This is the floor of a small quadcopter's frame. Positions are from the craft's centre, x sideways and y aft, in mm.

- Four arms, 8.6 wide, lie on it at 39.7° to the x axis. Each is held by M2 screws from below, 8 and 23.4 from the centre, into a clamp plate above.
- A hard landing lifts an arm with 30 N at 74.5 from the centre. Its inner end then presses down here with about 100 N.
- M2 screws hold posts at (±13.4, −36) and (±8.1, 61.4). Sleeves 6.4 across stand round the posts.
- A video transmitter giving off up to 4 W sits above (0, 40), on M2 screws 20 × 20 or 25.5 × 25.5. It needs air from below.
- A capacitor 10 across is taped on the centre line, y −24 to −37.
- Dry, dusty ground. 500 a year.

Everything here bolts to one plane, so a flat plate does the job: 1.5 mm 7075-T6, drilled and routed from sheet and anodised. It needs no tooling.

Four tongues, 9.2 mm wide, run out under the arms to 28 mm from the centre. That is 4.6 mm past the outer screw, so the screw has metal all round. The inner screw hands part of the 100 N to the clamp plate above.

Arm holes are 2.1 mm, close on the screws, because they locate the arms. The other screw holes are 2.2 mm, for easy assembly. Under the transmitter a slot 13 × 30 mm lets air through and still leaves 2.5 mm beside the 20 × 20 holes. Small ears reach out to 15.3 mm for the 25.5 mm pattern. The nose, about 25 mm wide, carries the capacitor and widens to 33 mm at the front posts. There are four more round holes on the centre line.

The part in build123d (millimetres):

```python
"""Bottom plate."""

import math
from build123d import *

M2_CLEAR = 2.2
M2_CLOSE = 2.1
ARM_ANGLE = 39.7
PLATE_T = 1.5
FRONT_POST, REAR_POST = (13.4, -36), (8.1, 61.4)
STACK, WHOOP, REAR_STACK_Y = 20, 25.5, 40  # the 20 x 20 and 25.5 x 25.5 board patterns
OUTER_SCREW_R = 23.4
INNER_SCREW_R = 8
LOBE_END, LOBE_HALF = 28, 4.6
ROTORS = [("front left", 1, -1, -1, 85), ("front right", -1, -1, 1, 78), ("rear right", -1, 1, -1, 270), ("rear left", 1, 1, 1, 36)]
SLEEVE_R = 3.2
CORNERS = [(side, end) for _, side, end, _, _ in ROTORS]


def polar(radius, angle, across=0):
    """The point that lies so far out along a ray, and so far to its left."""
    c, s = math.cos(math.radians(angle)), math.sin(math.radians(angle))
    return radius * c - across * s, radius * s + across * c


def outline(corners):
    """A face through corners (x, y, radius), each rounded by its radius."""
    with BuildSketch(mode=Mode.PRIVATE) as face:
        with BuildLine():
            ends = []
            for before, (x, y, r), after in zip(corners[-1:] + corners, corners, corners[1:] + corners[:1]):
                tip = Vector(x, y)
                a, b = (Vector(*before[:2]) - tip).normalized(), (Vector(*after[:2]) - tip).normalized()
                half = math.radians(a.get_angle(b)) / 2
                ends.append((tip + a * r / math.tan(half), tip + b * r / math.tan(half)))
                if r:
                    ThreePointArc(ends[-1][0], tip + (a + b).normalized() * (r / math.sin(half) - r), ends[-1][1])
            for (_, start), (end, _) in zip(ends, ends[1:] + ends[:1]):
                Line(start, end)
        make_face()
    found = face.face()
    return found if found.normal_at().Z > 0 else -found


def both_sides(half):
    return half + [(-x, y, r) for x, y, r in reversed(half)]


def square(pitch, y=0):
    return [(side * pitch / 2, y + end * pitch / 2) for side, end in CORNERS]


def on_arms(radius):
    x, y = polar(radius, ARM_ANGLE)
    return [(side * x, end * y) for side, end in CORNERS]


POSTS = [(side * x, y) for x, y in (FRONT_POST, REAR_POST) for side in (1, -1)]
ARM_SCREWS = on_arms(OUTER_SCREW_R) + on_arms(INNER_SCREW_R)


def lobe(end):
    """The corners of the tongue that covers an arm's root, from the side of the craft round to its middle."""
    return [(x, end * y, 3.5) for x, y in (polar(LOBE_END, ARM_ANGLE, -LOBE_HALF), polar(LOBE_END, ARM_ANGLE, LOBE_HALF))]


def lobe_edge(x, across):
    """The y at which a tongue's edge passes x."""
    return x * math.tan(math.radians(ARM_ANGLE)) + across / math.cos(math.radians(ARM_ANGLE))


nose, waist, flank, neck = 12.7, 13.5, 11.3, 11.3
front, rear = FRONT_POST[1] - SLEEVE_R, REAR_POST[1] + SLEEVE_R
ears = [c for y in (REAR_STACK_Y - WHOOP / 2, REAR_STACK_Y + WHOOP / 2) for c in ((flank, y - 4.2, 1.5), (15.3, y - 1.6, 2), (15.3, y + 1.6, 2), (flank, y + 4.2, 1.5))]
with BuildPart() as plate:
    with BuildSketch():
        add(outline(both_sides([
            (9.6, -33.5, 3), (10.2, front, 2.8), (16.6, front, 3), (16.6, -33.5, 3), (nose, -31, 2), (nose, -17.7, 1.6),
            *lobe(-1)[::-1], (waist, -lobe_edge(waist, -LOBE_HALF), 3), (waist, lobe_edge(waist, -LOBE_HALF), 3), *lobe(1),
            (neck, lobe_edge(neck, LOBE_HALF), 2.5), *ears, (flank, rear, 3), (4.9, rear, 3), (4.4, 57, 4)])))
        for y, d in ((10, 4), (17, 4.5)):
            with GridLocations(0, 2 * y, 1, 2):
                Circle(d / 2, mode=Mode.SUBTRACT)
        with Locations((0, REAR_STACK_Y)):
            SlotOverall(30, 13, rotation=90, mode=Mode.SUBTRACT)  # air for the transmitter
        with Locations(*POSTS, *square(STACK, REAR_STACK_Y), *square(WHOOP, REAR_STACK_Y)):
            Circle(M2_CLEAR / 2, mode=Mode.SUBTRACT)
        with Locations(*ARM_SCREWS):
            Circle(M2_CLOSE / 2, mode=Mode.SUBTRACT)
    extrude(amount=PLATE_T)

result = plate.part
```
